- Load-bearing, earthed rear half of a vacuum gauge's housing. Datum: port axis and seal face; z up, y back.
- Housing from z = 15 to 99, at most 32 across; neck 12.7 through its floor.
- Sensor: flat face at y = 3.5; M3 screws at x = ±5.5, z = 21.75 and 29.25, reaching 5 beyond it.
- Board: 18.4 wide, z = 48 to 95.2, back at y = 8.3; M2 screws at x = 0, z = 63 and 78.5.
- Socket: 15.8 wide, back at y = 7.3, top at z = 99; legs reach y = 10.5, those of its shield at x = ±7.75, z = 89.65.
- Zero button: face at y = 10.8, z = 70.5; pressed by a 1.1 pin.
- Front cover: meets at y = 0; lips reach inside to x = ±12.4, y = 2.7; catches 5 long at z = 38 and 76, tips at x = ±13, y = 1.3 to 1.5. Its top, 1.7 thick at the seams and flush at z = 99, lies over the rear wall behind y = 8.2.
- Load: 100 N at z = 96, any side. Total mass matters.
- 10,000 yearly.

Threads, earth contact and stiffness call for metal, and so many ribs and posts call for casting. Zinc fills a 1.1 mm wall, but it's the heavier choice: 1.1 × 6.7 = 7.4 kg/m², against about 4 for aluminium 1.5 mm thick. It's taken because it casts the thin ribs and the socket's notch to size and spares the die.

The shell is a half-round of 14 mm radius. Four posts, 6 mm across, meet the sensor's face; webs and ribs tie them to each other and to the wall. A push of 100 N toward the back pries with 100 × 77 / 10.5 = 733 N on the upper two screws, about 370 N each.

Two bosses and a rib seat the board at y = 8.3, and a notched rib holds the socket sideways with 0.1 mm per side. The zero hole is 1.3 mm, flared to 1.7 mm outside. Its guide ends 0.6 mm before the button.

Outer faces have 1° of draft and most inner ones 2°. The catch pockets are undercuts, so they are milled afterwards with the threads. They reach x = 13.1, just past the catches.

CAD program (FreeCAD, mm):

```python
"""Back shell."""

import FreeCAD as App
import Part
from FreeCAD import Vector
from math import hypot, radians, tan

NECK_D = 12.7
SHELL_Z = 15
HEIGHT = 99
SHELL_R = 14
BACK_WALL, HORN_Y = 1.1, 8.2  # the rim's two horns rise beside the cover's top, as far back as HORN_Y
PLAY, DRAFT, CORE_DRAFT = 0.1, 1, 2
TOP_T = 1.7
LIP_X = 12.4
BARB_Z = (38, 76)
BARB_H = 0.6
CATCH_D, CATCH_W, CATCH_Y, CATCH_RUN = 8, 1.7, 1.05, 4.4  # pockets that take the barbs
RIB_T, ROOT_R, RAIL_Y, BOSS_D, POST_D, WEB_W = 1, 0.4, 4, 4.4, 6, 2.5  # seats of board and slab
CRADLE_Z, RELIEF_WALL = 96.1, 0.7  # a notched rib locates the socket; the wall is thinner behind its shield legs
ZERO_Z, ZERO_HOLE, GUIDE_D, GUIDE_Y = 70.5, 1.3, 3.4, 11.4  # takes a pin of 1.1
ROOM_R, RAIL_X = SHELL_R - BACK_WALL, LIP_X + PLAY
CATCH_X = RAIL_X + BARB_H - CATCH_D / 2
LEDGE_Z = HEIGHT - TOP_T + 2 * HORN_Y * tan(radians(DRAFT))  # the top rests on the wall behind the horns
JACK_W = 15.8
JACK_BACK = 7.3
EAR_DOWN = 9.35
JACK_EARS = [(side * (JACK_W - 0.3) / 2, -EAR_DOWN) for side in (-1, 1)]
SLAB_Z = 18
SLAB_H = 15
SLAB_T = 7
CASE_THREAD = 3
CASE_PITCH = 0.5
CASE_TAP_H = 6.8
CASE_SPAN = (11, 7.5)
SLAB_Y = SLAB_T / 2
SLAB_MID = SLAB_Z + SLAB_H / 2
CASE_SCREWS = [(x * CASE_SPAN[0] / 2, SLAB_MID + z * CASE_SPAN[1] / 2) for z in (-1, 1) for x in (-1, 1)]
BOARD_T = 1
BOARD_SCREWS, BOARD_RIB = (63, 78.5), 48.6  # their heights
BOARD_THREAD = 2
BOARD_PITCH = 0.4
BOARD_TAP_H = 4.3
BOARD_BACK = JACK_BACK + BOARD_T
THREADS = [(BOARD_BACK, [(0, z) for z in BOARD_SCREWS], BOARD_THREAD, BOARD_PITCH, BOARD_TAP_H),  # in the back shell: face, places, size, pitch, depth
           (SLAB_Y, CASE_SCREWS, CASE_THREAD, CASE_PITCH, CASE_TAP_H)]
BACK = Vector(0, 1, 0)
BEYOND = SHELL_R + 1  # ribs and posts run this far back before they are trimmed to the shell


def leaning(z, angle=0):
    """Front and back end of a line that is z high at the seams and rises toward the back by angle."""
    return [Vector(-2 * SHELL_R, y, z + y * tan(radians(angle))) for y in (-SHELL_R, 2 * SHELL_R)]


def between(section, low, high):
    """The section as an upright prism between two leaning planes."""
    side = Part.Face(Part.makePolygon([low[0], low[1], high[1], high[0], low[0]]))
    return section.extrude(Vector(0, 0, HEIGHT + 5)).common(side.extrude(Vector(4 * SHELL_R, 0, 0)))


def half_round(r):
    arc = Part.makeCircle(r, Vector(0, 0, 0), Vector(0, 0, 1), 0, 180)
    return Part.Face(Part.Wire([arc, Part.makeLine(Vector(-r, 0, 0), Vector(r, 0, 0))]))


def zero_hole():
    """The funnel for the zeroing pin, which runs out through the wall."""
    return Part.makeCone(ZERO_HOLE / 2, ZERO_HOLE / 2 + 4 * PLAY, 2 * (SHELL_R - GUIDE_Y), Vector(0, GUIDE_Y, ZERO_Z), BACK)


def boss(d, y, z, x=0, draft=2 * CORE_DRAFT):
    """A drafted post with its face at y, which runs back into the wall."""
    depth = BEYOND - y
    return Part.makeCone(d / 2, d / 2 + depth * tan(radians(draft)), depth, Vector(x, y, z), BACK)


def rib(height, width, y, z, x=0, end=BEYOND):
    """A drafted block with its face at y, which widens toward end."""
    wires = []
    for at in (y, end):
        grow = abs(at - y) * tan(radians(CORE_DRAFT))
        h, w = height / 2 + grow, width / 2 + grow
        corners = [Vector(x + i * w, at, z + k * h) for i, k in ((-1, -1), (1, -1), (1, 1), (-1, 1))]
        wires.append(Part.makePolygon(corners + corners[:1]))
    return Part.makeLoft(wires, True, True)


def slab_seat():
    """Four posts for the case screws, tied to each other and to the wall."""
    across, up = CASE_SPAN
    posts = [boss(POST_D, SLAB_Y, z, x, CORE_DRAFT) for x, z in CASE_SCREWS]
    webs = [rib(up, WEB_W, SLAB_Y, SLAB_MID, side * across / 2) for side in (-1, 1)]
    ribs = [rib(RIB_T, 2 * SHELL_R, SLAB_Y, SLAB_MID + side * up / 2) for side in (-1, 1)]
    return posts[0].fuse(posts[1:] + webs + ribs).removeSplitter()


def on_wall(edge):
    """Where ribs and posts meet the wall."""
    middle = edge.valueAt((edge.FirstParameter + edge.LastParameter) / 2)
    if not SLAB_Z < middle.z < LEDGE_Z or abs(hypot(middle.x, middle.y) - ROOM_R) > 0.01:
        return False
    # the upright edges at the seams and at the front faces stay sharp
    return all(abs(middle.y - y) > 0.01 for y in (0, SLAB_Y, RAIL_Y, BOARD_BACK))


def back_casting():
    """The back shell as it leaves the die, before its pockets and threads are cut."""
    outer = between(half_round(SHELL_R), leaning(SHELL_Z, DRAFT), leaning(HEIGHT, -DRAFT))
    shell = outer.cut(between(half_round(ROOM_R), leaning(SHELL_Z + BACK_WALL, CORE_DRAFT), leaning(HEIGHT + 1)))
    floor = [e for e in shell.Edges if type(e.Curve) is Part.Ellipse
             and abs(e.Curve.MinorRadius - ROOM_R) < 0.01 and e.CenterOfMass.z < SLAB_Z]
    shell = shell.makeFillet(ROOT_R, floor)

    seats = [rib(RIB_T, 2 * SHELL_R, y, z) for y, z in ((BOARD_BACK, BOARD_RIB), (RAIL_Y, CRADLE_Z))]
    seats += [slab_seat(), boss(GUIDE_D, GUIDE_Y, ZERO_Z)]
    seats += [boss(BOSS_D, BOARD_BACK, z) for z in BOARD_SCREWS]
    shell = shell.fuse(seats).removeSplitter().common(outer).removeSplitter()
    shell = shell.makeFillet(ROOT_R, [e for e in shell.Edges if on_wall(e)])

    section = Part.Face(Part.makePolygon([
        Vector(RAIL_X, 0, 0), Vector(SHELL_R, 0, 0), Vector(SHELL_R, RAIL_Y, 0),
        Vector(RAIL_X - RAIL_Y * tan(radians(CORE_DRAFT)), RAIL_Y, 0), Vector(RAIL_X, 0, 0)]))
    rail = between(section, leaning(SHELL_Z), leaning(HEIGHT - TOP_T - 3 * PLAY, CORE_DRAFT)).common(outer)
    shell = shell.fuse([rail, rail.mirror(Vector(0, 0, 0), Vector(1, 0, 0))]).removeSplitter()

    shell = shell.cut(rib(3 * RIB_T, JACK_W + 2 * PLAY, JACK_BACK, CRADLE_Z, end=0))  # the socket's notch
    for x, down in JACK_EARS:  # room for its shield legs
        room = Part.makeBox(2 * RIB_T, SHELL_R, 3 * RIB_T, Vector(x - RIB_T, JACK_BACK, HEIGHT + down - 1.5 * RIB_T))
        shell = shell.cut(room.common(Part.makeCylinder(SHELL_R - RELIEF_WALL, HEIGHT)))

    rebate = Part.makePlane(2 * SHELL_R, SHELL_R, Vector(-SHELL_R, HORN_Y, 0))  # the top lies over the wall behind the horns
    shell = shell.cut(between(rebate, leaning(LEDGE_Z, -DRAFT), leaning(HEIGHT + 1)))
    shell = shell.cut(Part.makeCylinder(NECK_D / 2 + 2 * PLAY, SLAB_Z))
    return shell.cut(zero_hole())


def catch(x, z):
    """A slot that takes a barb."""
    r, low, high = CATCH_D / 2, z - CATCH_RUN / 2, z + CATCH_RUN / 2
    a, b = Vector(x - r, CATCH_Y, low), Vector(x - r, CATCH_Y, high)
    c, d = Vector(x + r, CATCH_Y, high), Vector(x + r, CATCH_Y, low)
    outline = Part.Wire([
        Part.LineSegment(a, b).toShape(),
        Part.Arc(b, Vector(x, CATCH_Y, high + r), c).toShape(),
        Part.LineSegment(c, d).toShape(),
        Part.Arc(d, Vector(x, CATCH_Y, low - r), a).toShape()])
    return Part.Face(outline).extrude(Vector(0, CATCH_W, 0))


shell = back_casting()
for z in BARB_Z:
    for side in (-1, 1):
        shell = shell.cut(catch(side * CATCH_X, z))
for y, places, d, pitch, depth in THREADS:
    for x, z in places:
        shell = shell.cut(Part.makeCylinder(d / 2, depth, Vector(x, y, z), BACK))
        shell = shell.cut(Part.makeCylinder((d - pitch) / 2, depth + 1.5 * pitch, Vector(x, y, z), BACK))

result = shell.removeSplitter()
Part.show(result)
```
